- One of two plates that hold the pivot pin of a delivery robot's rocking steered axle.
- Datum: the pin's axis, on the face towards the axle; y across, z up.
- Pin: 19.95 mm diameter, a close fit; its end steps down to 14 mm and fits a hole in the other plate, in line with this one and 63.4 mm away.
- Cross tube: 40 mm high, against the back face from z 89 to 129.
- Welded to the front face: rock stops at y ±42 to ±62, z -28.7 to -23.9; side webs at y ±42 to ±44.3, from the stops up to z 119; a bulkhead between the webs at z 33.
- Load: a kerb blow puts 9.8 kN sideways on the pin, either way.
- Road spray. 10 a year.

Sideways force at the pin bends the plate in its own plane, up to the lower edge of the cross tube: 9.8 kN × 89 mm = 872 N m. At 98 mm wide and 6.35 mm thick the section modulus is about 10,160 mm³, so the stress is 86 MPa against 235 for S235. The pin presses its hole with 9,800 / (20 × 6.35) = 77 MPa. Mild steel is enough, and it welds well.

The 98 mm width also leaves nearly 5 mm beside the webs for a fillet weld. At the foot the plate widens to 132 mm, 4 mm past the rock stops for the same reason, and slopes back above them. Its top overlaps the tube by 30 mm. A 40 mm hole lies above the bulkhead.

The blank is laser-cut and tumbled. Welding pulls plates out of line, so the pin's hole is cut 0.5 mm small and reamed to 20 mm afterwards, in line with the opposite plate's 14 mm one. The bore is masked when the chassis is coated.

CAD program (CadQuery, mm):

```python
"""Inner clevis plate, drawn flat: x is the brief's y, y is its z, and the face towards the axle lies on z = 0."""

import math
import cadquery as cq

CHASSIS_TOP = 293
STEER_R = 110
HANGER_TOP = CHASSIS_TOP - 10
BEAM = 40
ROCK = 5
PIVOT_D = 20
FORK = 57.2
YOKE_T = 6.35
ARM_Z = STEER_R + FORK / 2 + YOKE_T
BALL_W = 14
LINK_SPACER = 12
DRAG_Z = ARM_Z + LINK_SPACER + BALL_W / 2
PIVOT_Z = DRAG_Z  # level with the drag link, so that rocking doesn't steer
ROCK_STOP_OUT = 62
ROCK_STOP_Z = PIVOT_Z - (PIVOT_Z - STEER_R - BEAM / 2) / math.cos(math.radians(ROCK)) + ROCK_STOP_OUT * math.tan(math.radians(ROCK))
CLEVIS_T = 6.35
CLEVIS_W = 98

bore = PIVOT_D

w, low, top = ROCK_STOP_OUT + 4, ROCK_STOP_Z - PIVOT_Z - 5, HANGER_TOP - PIVOT_Z
half = [(w, low), (w, low + 16), (CLEVIS_W / 2, low + 40), (CLEVIS_W / 2, top)]
waist = cq.selectors.BoxSelector((-w, low + 39, -1), (w, low + 41, CLEVIS_T + 1))

result = (
    cq.Workplane("XY")
    .polyline(half + [(-u, v) for u, v in half[::-1]])
    .close()
    .extrude(CLEVIS_T)
    .edges("|Z")
    .edges("<X or >X or <Y or >Y")
    .fillet(3)
    .edges("|Z")
    .edges(waist)
    .fillet(10)
    .faces(">Z")
    .workplane(origin=(0, 0, 0))
    .hole(bore)
    .pushPoints([(0, 60)])
    .hole(40)
)
```
